Behind this panel, at the rear of a mobile robot, lies the battery bay; the panel closes an opening 264 mm wide, from 54.5 mm below its datum to the shell's edge 65 mm above, in a plastic wall with M4 rivet nuts at x ±144, y ±50 mm. Seen from outside, it carries a snap-in breaker (22 mm hole) at x 100, y 35 and a snap-in switch (20 mm hole) at x -100, y 35, whose catches grip 2.6 mm behind their collars. A charging-contact carrier sits on the front at y 15, with M3 screws at x ±25, y 3 and 27, live posts 6.4 mm across corners at x 0, y 3 and 27, and M4 screws at x ±48, y 15 that run into metal tabs touching the panel's back; docking pushes on that carrier, and the yearly need is 150.

Live charging posts pass through this panel, so an insulating material saves two bushes: I cut it from ABS sheet, which needs no paint either. The snap-in catches settle the thickness at 2.5 mm. Such a thin sheet would bend if it carried the dock's push, but it doesn't have to: the carrier in front and the metal tabs behind clamp it between them at x ±48, and the force passes straight through. The panel measures 306 by 128 mm, so it overlaps the opening by 21 mm at each side and 9.5 mm at the sill and ends 1 mm under the shell's edge. The post holes are 7.5 mm, clear of the metal all round, and the M4 holes are 4.8 mm to allow for the formed wall behind. A flat sheet cut on a CNC router needs no mould. It mustn't be laser-cut: ABS melts and catches fire under the beam, and its fumes contain hydrogen cyanide.

CAD program (build123d, mm):

```python
"""Service panel."""

from build123d import *

PANEL_W = 306
PANEL_H = 128
PANEL_Z = 130
PANEL_T = 2.5
PANEL_SCREW = (144, 50)
DOCK_Z = 145
DOCK_PITCH = 24
CONTACT_SCREW = 25
BREAKER_X = -100
BREAKER_Z = 165
DOCK_TAB_X = 48
RELEASE_X = 100
RELEASE_D = 20
HERE, CUT, CENTRE = Location(), Mode.SUBTRACT, ((0, 0),)
UP = Vector(0, 0, 1)


def point(at, *p):
    return (at * Pos(*p)).position


def way(at, *v):
    return point(at, *v) - at.position


def corners(x, y, about=(0, 0)):
    return [(about[0] + i * x, about[1] + j * y) for j in (-1, 1) for i in (-1, 1)]


def mirrored(*spots):
    return [(side * x, y) for x, y in spots for side in (-1, 1)]


def rectangle(w, h, r=0, spots=CENTRE):
    with BuildSketch() as sketch:
        with Locations(*spots):
            RectangleRounded(w, h, r) if r else Rectangle(w, h)
    return sketch.sketch


def circles(d, spots=CENTRE, bore=0):
    with BuildSketch() as sketch:
        with Locations(*spots):
            Circle(d / 2)
            if bore:
                Circle(bore / 2, mode=CUT)
    return sketch.sketch


def pad(sketch, z0, z1, mode=Mode.ADD, at=HERE):
    """Extrudes a sketch from z0 to z1 of a frame."""
    extrude(at * Pos(0, 0, z0) * sketch, z1 - z0, dir=way(at, UP), mode=mode)


PANEL_SCREWS = corners(*PANEL_SCREW)
DOCK_SPOT, BREAKER_SPOT = Pos(0, DOCK_Z - PANEL_Z, PANEL_T), Pos(-BREAKER_X, BREAKER_Z - PANEL_Z, PANEL_T)
RELEASE_SPOT, CARRIER_SCREWS = Pos(-RELEASE_X, BREAKER_Z - PANEL_Z, PANEL_T), mirrored((DOCK_TAB_X, 0))
DOCK_SCREWS, DOCK_POLES = corners(CONTACT_SCREW, DOCK_PITCH / 2), [(0, -DOCK_PITCH / 2), (0, DOCK_PITCH / 2)]

with BuildPart() as panel:
    pad(rectangle(PANEL_W, PANEL_H, 6), 0, PANEL_T)
    pad(circles(4.8, PANEL_SCREWS), 0, PANEL_T, CUT)
    for d, spots, at in ((3.4, DOCK_SCREWS, DOCK_SPOT), (7.5, DOCK_POLES, DOCK_SPOT), (4.8, CARRIER_SCREWS, DOCK_SPOT), (22, CENTRE, BREAKER_SPOT), (RELEASE_D, CENTRE, RELEASE_SPOT)):
        pad(circles(d, spots), -PANEL_T, 0, CUT, at)

result = panel.part
```
